A printed plastic cap closes the sloping rear opening of a robot's elbow housing, and the joint must keep out coolant splash and dust. Take the middle of the 70 mm square opening as datum. The machined seat round it is 99 mm wide, reaches 40 mm above the datum and 51.5 mm below, and has rounded corners. The cap's rim is a wall 2.5 mm thick that follows the seat's edge. Four M3 screws sit 40 mm to each side, at 17 mm above and 19 mm below; round each, the cap has a 9 mm pillar, and a 5.4 mm collar on the pillar's end stops the cap 1 mm from the seat. The cap comes off for service. We fit 120 a year.

A printed cap is neither flat nor stiff enough for a hard gasket, so the seal must be soft. Closed-cell foam, 1.5 mm thick, is squeezed by a third in the 1 mm gap. It takes up small errors without bowing the cap, and does not soak up coolant.

The outline fills the seat, 99 × 91.5 mm with 17 mm corners. The frame is 6 mm wide, of which the cap's rim squeezes only the outer 2 to 4 mm. Along the top edge the opening leaves only 5 mm of seat, so the foam overhangs it there by about 1 mm; elsewhere, save for 0.7 mm at the screw eyes, it lies fully on metal.

At each screw the frame widens to an eye of 11.4 mm with a 5.4 mm hole. The collar passes through and stops on the metal, and the pillar squeezes a ring of foam 1.8 mm wide round it. A laser cuts the shape from sheet without a tool.

CAD program (OpenSCAD, mm):

```openscad
// Elbow cap gasket. It lies on the seat at z = 0, with y up the slope; the middle of the opening is at (0, 25).

$fn = 96;

FOAM = 1.5;
CLEAR_M3 = 3.4;

function grid(a, b, centre = [0, 0]) =
    [for (p = [[1, -1], [1, 1], [-1, 1], [-1, -1]]) centre + [p.x * a / 2, p.y * b / 2]];

SIDE_GAP = 2;  // between a link and the cheeks that carry it
PRONG_IN = 52;
ELBOW_HALF = PRONG_IN - SIDE_GAP;
ELBOW_CAP_SCREWS = grid(80, 36, [0, 24]);

size = [2 * ELBOW_HALF - 1, 91.5];
corner = 17;
middle = [0, 19.3];
wide = 6;
screws = ELBOW_CAP_SCREWS;
hole = CLEAR_M3 + 2;
thick = FOAM;

module oblong(a, b, r, centre = [0, 0]) {
    translate(centre)
        offset(r = r)
            square([a - 2 * r, b - 2 * r], center = true);
}

module frame() {
    difference() {
        union() {
            difference() {
                oblong(size.x, size.y, corner, middle);
                oblong(size.x - 2 * wide, size.y - 2 * wide, corner - wide, middle);
            }
            for (p = screws)
                translate(p) circle(d = hole + 6);
        }
        for (p = screws)
            translate(p) circle(d = hole);
    }
}

linear_extrude(height = thick)
    frame();
```
